This piece extends the robot's upper arm to the elbow and houses the elbow's bearing and reducer. One per robot, 100 a year.

Datum: the first of two 8.03 mm dowel holes in the upper arm's flat right face, x along the arm. The second is at (80, 0). Six M8 screws come through the arm at x = -5, 35 and 75, y = ±25. The arm's inside, 62 mm wide, lies open from x = -58.5, where its own cover ends, to -24; cover it, and let one motor lead out through an M16 gland.

The elbow axis is at (126.3, -111.3). On the left it takes a bearing of 120 outside diameter with eight screws M5 on a 105 circle, the first at 0° from x. On the right comes a strain wave reducer with an 87.85 mm body, 39 long, and eight M6 on a 104 circle, one at 37.5° from x. The drive's peak torque is 459 N·m. A shot from the barrels on the wrist pushes back with 2.3 kN, on a line up to 561 mm from the middle of the six screws and 135 mm to the right of this piece's middle. It works outdoors.

Bearing and reducer must share one axis, so I seat both in a single piece, milled from 44 mm 6061 plate from both sides.

An 80 mm wide bar lies on the arm, covers its open end and bends down to a 136 mm round housing. An 87.89 mm bore runs through it. On the left, a register 120.04 wide and 3 deep centres the bearing with 8 mm of wall round it. Bearing and reducer each have 0.04 mm of play, and both seats are cut from the left in one clamping, so their axes lie at most 0.04 mm apart. With 0.15 mm of play in each seat they could lie 0.15 mm apart, too much for strain wave gearing. The 39 mm reducer body stays inside the plate. The M5 holes from the left and the M6 holes from the right end 8.6 mm apart.

Bare faces and the 0.5 mm slit beside the arm's cover would let rain into the arm's open end. So this piece is bedded in flange sealant round the opening, short of the screws, where the faces must grip dry, and the slit is filled with it too.

Six M8 threads, 19 deep, suit aluminium. At 25 kN each and friction of 0.15 the joint grips to 3.75 kN × 239 mm = 895 N·m, about twice the drive's peak, and two dowels, pressed into this piece, fix the position. Hardened 16 mm washers go under the screws' heads: bare heads would press the arm's 6061 with 25 kN / 69 mm² = 360 MPa, above its yield of 275, and the washers bring that to 180 MPa. They are 1.6 mm thick, and leave M8 x 60 screws 14.4 mm of thread beyond the 44 mm arm.

A shot can load the joint with 2.3 kN × 561 mm = 1290 N·m. The dowels, 80 mm apart, take the 395 N·m beyond the grip with 4.9 kN each, 51 MPa on the 12 mm that stand in the arm. The solid 80 x 44 bar bends with only 10 MPa under the drive and less than 50 under a shot; the drive's length sets its thickness, not strength. An M16 thread at x = -40 takes the gland.

The part in FreeCAD (millimetres):

```python
"""Elbow yoke. The origin is the shoulder's axis, 320 mm behind the first dowel; z = 0 is the face that lies on the arm, and z points right."""

import math
import FreeCAD as App
import Part
from FreeCAD import Vector

PILOT = 3
TIGHT = 0.03
SLIP = 0.04  # play of bearing and reducer in their seats
EASY = 0.15
PITCH = {5: 0.8, 6: 1, 8: 1.25, 16: 1.5}
SMALL_RING = {"outside": 120, "outer_pcd": 105, "screws": 8}
UPPER_ARM = 460
UPPER_T = 44
KNEE_AT = 387
KNEE_ANGLE = 14
LINK_W = 80
LAP_FROM = 262
DOWEL = 8
LAP_SCREWS, LAP_DOWELS = [(x, y) for x in (315, 355, 395) for y in (-25, 25)], [(320, 0), (400, 0)]
ELBOW_R = 68
SMALL_REDUCER = {"ring": SMALL_RING, "body": 88, "pcd": 104}
MOTOR_TURN = {"elbow": 105}
YOKE_GLAND = (280, 0)


def polar(r, angle, centre=(0, 0)):
    return centre[0] + r * math.cos(math.radians(angle)), centre[1] + r * math.sin(math.radians(angle))


def ring(pcd, count, start=0, centre=(0, 0)):
    return [polar(pcd / 2, start + 360 * k / count, centre) for k in range(count)]


def on(z, points):
    return [(Vector(x, y, z), Vector(0, 0, -1)) for x, y in points]


def under(z, points):
    return [(Vector(x, y, z), Vector(0, 0, 1)) for x, y in points]


def holes(solid, d, places, depth):
    return solid.cut([Part.makeCylinder(d / 2, depth, point, way) for point, way in places])


def tapped(solid, m, places, depth):
    """Blind threads, drilled three pitches deeper."""
    solid = holes(solid, m, places, depth)
    return holes(solid, round(m - PITCH[m] + 0.01, 1), places, depth + 3 * PITCH[m])


def blend(solid, corners, radius):
    """Rounds the upright edges at the given corners of the outline."""
    middles = [Vector(x, y, UPPER_T / 2) for x, y in corners]
    sharp = [e for e in solid.Edges if any((e.CenterOfMass - m).Length < 1e-3 for m in middles)]
    return solid.makeFillet(radius, sharp)


ELBOW_AT = polar(UPPER_ARM, -KNEE_ANGLE)


def drive_seat(solid, reducer, centre, thick, turn):
    """The bearing's register on the left face, the reducer's screws on the right. Register and bore are cut from the left in one clamping."""
    bearing = reducer["ring"]
    solid = holes(solid, reducer["body"] - EASY + SLIP, on(thick, [centre]), thick)  # the reducer's body is EASY under its nominal size
    solid = holes(solid, bearing["outside"] + SLIP, under(0, [centre]), PILOT)
    solid = tapped(solid, 5, under(PILOT, ring(bearing["outer_pcd"], bearing["screws"], 0, centre)), 15)
    return tapped(solid, 6, on(thick, ring(reducer["pcd"], 8, turn + 22.5, centre)), 12)


# Corners of the outline
half = LINK_W / 2
knee = (KNEE_AT, 0)
bend = math.degrees(math.atan2(ELBOW_AT[1], ELBOW_AT[0] - KNEE_AT))
spread = math.degrees(math.asin(half / ELBOW_R))
low_end, high_end = (LAP_FROM, -half), (LAP_FROM, half)
inner_knee = (KNEE_AT - half * math.tan(math.radians(-bend / 2)), -half)
inner_neck = polar(ELBOW_R, bend + 180 + spread, ELBOW_AT)
outer_neck = polar(ELBOW_R, bend + 180 - spread, ELBOW_AT)
outer_knee = polar(half, bend + 90, knee)
knee_top = (KNEE_AT, half)


def line(a, b):
    return Part.LineSegment(Vector(*a, 0), Vector(*b, 0)).toShape()


def arc(a, b, c):
    return Part.Arc(Vector(*a, 0), Vector(*b, 0), Vector(*c, 0)).toShape()


# The flange sealant round the arm's opening and the washers under the M8 heads are not drawn
shape = Part.Wire([
    line(low_end, inner_knee),
    line(inner_knee, inner_neck),
    arc(inner_neck, polar(ELBOW_R, bend, ELBOW_AT), outer_neck),
    line(outer_neck, outer_knee),
    arc(outer_knee, polar(half, 90 + bend / 2, knee), knee_top),
    line(knee_top, high_end),
    line(high_end, low_end),
])
yoke = Part.Face(shape).extrude(Vector(0, 0, UPPER_T))
yoke = blend(yoke, [low_end, high_end], 4)
yoke = blend(yoke, [inner_knee, inner_neck, outer_neck], 11)
yoke = drive_seat(yoke, SMALL_REDUCER, ELBOW_AT, UPPER_T, MOTOR_TURN["elbow"])
yoke = tapped(yoke, 8, under(0, LAP_SCREWS), 19)
yoke = holes(yoke, DOWEL - TIGHT, under(0, LAP_DOWELS), UPPER_T)
yoke = holes(yoke, 16 - PITCH[16], on(UPPER_T, [YOKE_GLAND]), UPPER_T)
yoke = holes(yoke, 16, on(UPPER_T, [YOKE_GLAND]), 11)

result = yoke.removeSplitter()
Part.show(result)
```
